Please design the cap that keeps dust off the brake and encoder at the back of a drive motor. Datum: the motor's rear face, 72 mm in diameter, on its axis; distances run backwards from it.

The brake is 46 mm across and 24 long. The round encoder board behind it is 50 mm across and ends at 33.6, its screw heads at 36.6. Two tapped M3 holes lie 31.5 mm from the axis, opposite each other. At 45 degrees to their line the heads of four M4 screws stand on the motor's face, also 31.5 mm from the axis, 7 mm across and 4 high. Two 2.5 mm leads come out side by side, 2.8 mm apart, at 22.5 and 30.7. They leave at right angles to the line through the M3 holes and are already wired when the cap goes on. The space ends at 46, where the other wheel's motor has its own half.

A cable tie round the cap, 13 to 15.5 from the face, holds both leads to it. No load beyond their light pull and vibration. 600 a year.

At 600 a year a small two-part mould pays, so this is an ABS cup with 1.8 mm walls, 40 mm deep. That leaves 6 mm to the space's limit and 1.6 mm between the screw heads and the cup's floor.

The mouth is 52 mm inside. With 1 degree of draft the cup still clears the edge of the 50 mm board by 0.4 mm, at the tightest place. Outside, the rim is 55.6 mm across and clears the M4 heads by 0.2 mm, so the cup can't be made wider.

The leads are in place first, so their slot is open at the rim and the cup slides over them. It runs 36 mm deep and narrows from 10 to 6 mm. The sloping flanks let a rib of the mould's core form it without a slide, and where the deeper lead leaves it is still 6.6 mm wide for a pair that needs 5.3.

A bare slot leaves about 280 mm2 open round the leads, through which dust reaches brake and encoder. So a strip of soft self-adhesive foam covers the slot's outside, 18 mm wide, 40 long and 2 thick. It is stuck on before the cap is fitted, and slit down its middle from the rim to 33 mm so that it still slides over the leads, the deeper of which reaches to 32. Only a small corner on either side of each lead stays open. The cable tie goes over leads and foam, and is pulled no more than snug, so that it doesn't press the leads in through the slit.

Two ears, 2.5 mm thick, reach out to the M3 holes.

The part in CadQuery (millimetres):

```python
"""Encoder cover. The motor's rear face lies at z = 46, and backwards is toward -z; the leads leave toward +x."""

import cadquery as cq

CLEAR = {3: 3.4, 4: 4.5, 5: 5.5, 6: 6.6}  # ISO 273 clearance holes

MOULD_DRAFT = 1
REAR_CAP_S = 46
COVER_S = 6
CAP_D = 72
COVER_EAR_T = 2.5
COVER_SCREWS = [(0, 63 / 2), (0, -63 / 2)]

COVER_R, COVER_SLOT = 27.8, [(-5, REAR_CAP_S), (-3, COVER_S + 4), (3, COVER_S + 4), (5, REAR_CAP_S)]


def cover_cup(inset):
    return (
        cq.Workplane("XY", origin=(0, 0, REAR_CAP_S))
        .circle(COVER_R - inset)
        .extrude(COVER_S + inset - REAR_CAP_S, taper=MOULD_DRAFT)
        .faces("<Z")
        .edges()
        .fillet(3 - inset)
    )


# two ears
ears = (
    cq.Workplane("XY", origin=(0, 0, REAR_CAP_S))
    .slot2D(CAP_D, 11, 90)
    .pushPoints(COVER_SCREWS)
    .circle(CLEAR[3] / 2)
    .extrude(-COVER_EAR_T)
)

# slot for the leads of encoder and brake, covered by a slit strip of foam
slot_outline = cq.Sketch().polygon(COVER_SLOT + COVER_SLOT[:1]).vertices("<Y").fillet(2)
slot = cq.Workplane("YZ").placeSketch(slot_outline).extrude(CAP_D)

cover = cover_cup(0).union(ears).cut(cover_cup(1.8)).cut(slot)

result = cover
```
